- One of two uprights that hold the crank shaft of a 1.9 m guillotine over its frame.
- Datum: the shaft's axis, on the stand's inner face.
- Below: a frame beam 100 mm wide, its top 580 mm under the axis.
- Bearing on the inner face: flange unit with two M16 bolts, level, 157 mm apart. The shaft ends 2 mm short of the face.
- Cross tie, 100 mm square, butts on the inner face 237 mm behind the axis and 290 mm below it.
- A brace lands on the same face, 94 to 294 mm behind the axis and 390 mm below it.
- Position switch: two M5 screws 62 mm apart, 251 mm below the axis.
- Load: up to 17 kN upward at the bearing as the cut ends, about 40 mm from mid-plate, and 1.6 kN fore and aft.
- Four a year.

Everything lands on one flat face, so the stand is a single plate: 20 mm S235, laser-cut, with tapped bearing and switch holes. It is welded upright on the frame beam.

The bearing stands off the plate, so the 17 kN also bends it sideways. At the bolt holes about 254 mm of width remain: 17,000 x 40 / (254 x 20² / 6) = 40 MPa. Twenty millimetres also gives the M16 bolts enough thread.

The foot is 450 mm long, which spreads the fore-and-aft force over a long weld. The rear edge lies 297 mm behind the axis, just past the tie and the brace, so both can be welded all along. Above the tie the plate tapers to 230 mm at the top, since only the bearing is left to carry there.

There is no hole for the shaft, because it stops short of the face.

The model, in OpenSCAD:

```openscad
// Stand. The shaft's axis is at y = 953.15, z = 2640; y runs to the rear, z up.
// x = 0 is the inner face of the right stand; the left one is the same piece with its other face inward.

$fn = 96;

FLANGE_BEARING_PITCH = 157;
FRAME_BEAM = [100, 250, 6];
FRAME_Z = 1935;
FRAME_TOP = FRAME_Z + FRAME_BEAM[1] / 2;
CUT_Y = 970;
BLADE_GAP = 0.1;
UPPER_BLADE = [8, 120];
CUT_TIE = [100, 100, 8];
RAM_T = 17.5;
RAM_TOP = 2375;
STAND_T = 20;
RAM_Y = CUT_Y - BLADE_GAP - UPPER_BLADE[0] - RAM_T / 2;
CRANK_Z = 2640;
CUT_TIE_Y = 1190;
HOME_SWITCH = [40, 20, 20];
EAR = 22;
SIDES = [1, -1];

rear = CUT_TIE_Y + CUT_TIE[0] / 2 + 10;

// A flat outline with rounded corners.
module plate(corners, radius = 4) {
    offset(r = radius) offset(delta = -radius) polygon(corners);
}

// Two holes, side by side about a centre.
module hole_pair(centre, pitch, d) {
    for (s = SIDES)
        translate([centre[0] + s * pitch / 2, centre[1]]) circle(d = d);
}

module stand() {
    rotate([90, 0, 90])
        linear_extrude(STAND_T)
            difference() {
                plate([
                    [800, FRAME_TOP],
                    [rear, FRAME_TOP],
                    [rear, 2420],
                    [RAM_Y + 115, CRANK_Z + 75],
                    [RAM_Y - 115, CRANK_Z + 75],
                    [800, 2420]
                ], 6);
                // flange bearing
                hole_pair([RAM_Y, CRANK_Z], FLANGE_BEARING_PITCH, 16);
                // home switch, tapped
                hole_pair([RAM_Y, RAM_TOP + 14], HOME_SWITCH[0] + EAR, 5);  // 4 above the ram
            }
}

stand();
```
